The neck of a barn robot is a steel box that joins the lid to the camera head, leaning forward by 11°. This piece closes its rear and lets a fitter reach the blower inside, which measures 76 × 94 mm with its hose spigot. It stands between two level plates 215 mm apart. The side walls that end against it are, over their outer faces, 172 mm apart at the foot, 224 from 22 mm up to 25 mm below the top, and 140 at the top. A removable cover, 212 × 172 mm, is centred 110 mm up the slope from the foot. It is held by eight posts with M4 studs 6 mm long, at 0 and ±96 across and 0 and ±76 along, and its foam rim lies outside them. A 4 mm sensor cable in a grommet for a 10 mm hole enters 50 mm right of centre and 206 mm up. The head loads the neck with 45 N m forward. The barn is wet and dusty. Make 300 a year.

The piece is both a wall and a screw frame, so I make it a flat plate of 4.76 mm S235. That gives the M4 studs 4.76 / 0.7 = 6 full turns without nuts inside the neck. Thin sheet would need inserts.

The outline follows the side walls, so their edges meet the plate and can be welded from outside. With the lean, it is 218 mm long.

The opening is 172 × 132 mm with 8 mm corners, and the blower passes easily. It leaves a frame 26 mm wide at the sides, which holds the studs and the foam's seat.

The forward moment pulls on this plate. If it took all of it over the neck's depth of about 50 mm, 45 / 0.05 = 900 N on 2 × (26 − 4) × 4.76 mm², where a stud's hole cuts each side of the frame, is 4.3 MPa.

It is laser-cut, drilled and tapped, and coated after welding.

The part in build123d (millimetres):

```python
"""Neck back. y runs up the slope, with the plate's foot at y = -9.2, and z points out of the neck."""

import math
from build123d import *

G11 = 3.04
P5 = 4.76
LAMP_WAY = 10
LID_TOP = 665
SEAL_GAP = 1.5
FOOT_Z = LID_TOP + SEAL_GAP
FOOT_TOP = FOOT_Z + P5
NECK_LEAN = 11
NECK_W = 224
NECK_D = 52
COVER_W = 212
COVER_H = 172
COVER_S = 111
COVER_SCREWS = [(x, COVER_S + s) for x in (-96, 0, 96) for s in (-76, 0, 76) if x or s]
SONAR_WAY = (50, 197)  # where the sonar's lead enters the neck's back plate
HEAD_Z = 891
RIVET_HEAD = SEAL_GAP
PLATE_Z = HEAD_Z - RIVET_HEAD - G11  # underside of the head plate


def sin(degrees):
    return math.sin(math.radians(degrees))


def cos(degrees):
    return math.cos(math.radians(degrees))


def tan(degrees):
    return math.tan(math.radians(degrees))


def holes(points, d):
    """Round holes in the sketch that is open."""
    with Locations(*points):
        Circle(d / 2, mode=Mode.SUBTRACT)


def outline(points, radius=0):
    """A polygon with rounded corners; a point's third number is its own radius."""
    if sum(a[0] * b[1] - a[1] * b[0] for a, b in zip(points, [*points[1:], points[0]])) < 0:
        points = points[::-1]
    face = Face(Wire.make_polygon([p[:2] for p in points]))
    for p in points:
        if r := p[2] if len(p) > 2 else radius:
            face = face.fillet_2d(r, [face.vertices().sort_by_distance(p[:2])[0]])
    return face


NECK_H = PLATE_Z - FOOT_TOP
NECK_SIDE = [(86, 0), (NECK_W / 2, 22), (NECK_W / 2, NECK_H - 25), (70, NECK_H)]


def neck_outline(near, far):
    """The octagon of a plate that lies between two depths behind the neck's front face."""
    up = lambda z, depth: (z - depth * sin(NECK_LEAN)) / cos(NECK_LEAN)
    half = [(x, up(z, near if z < NECK_H / 2 else far), 3 * (x == NECK_W / 2)) for x, z in NECK_SIDE]
    return outline(half + [(-x, s, r) for x, s, r in half[::-1]])


COVER_DROP = -NECK_D * tan(NECK_LEAN)

with BuildPart() as plate:
    with BuildSketch():
        add(neck_outline(NECK_D - P5, NECK_D))
        with Locations((0, COVER_S + COVER_DROP)):
            RectangleRounded(COVER_W - 40, COVER_H - 40, 8, mode=Mode.SUBTRACT)
        holes([(x, s + COVER_DROP) for x, s in COVER_SCREWS], 4)
        holes([SONAR_WAY], LAMP_WAY)
    extrude(amount=P5)

result = plate.part
```
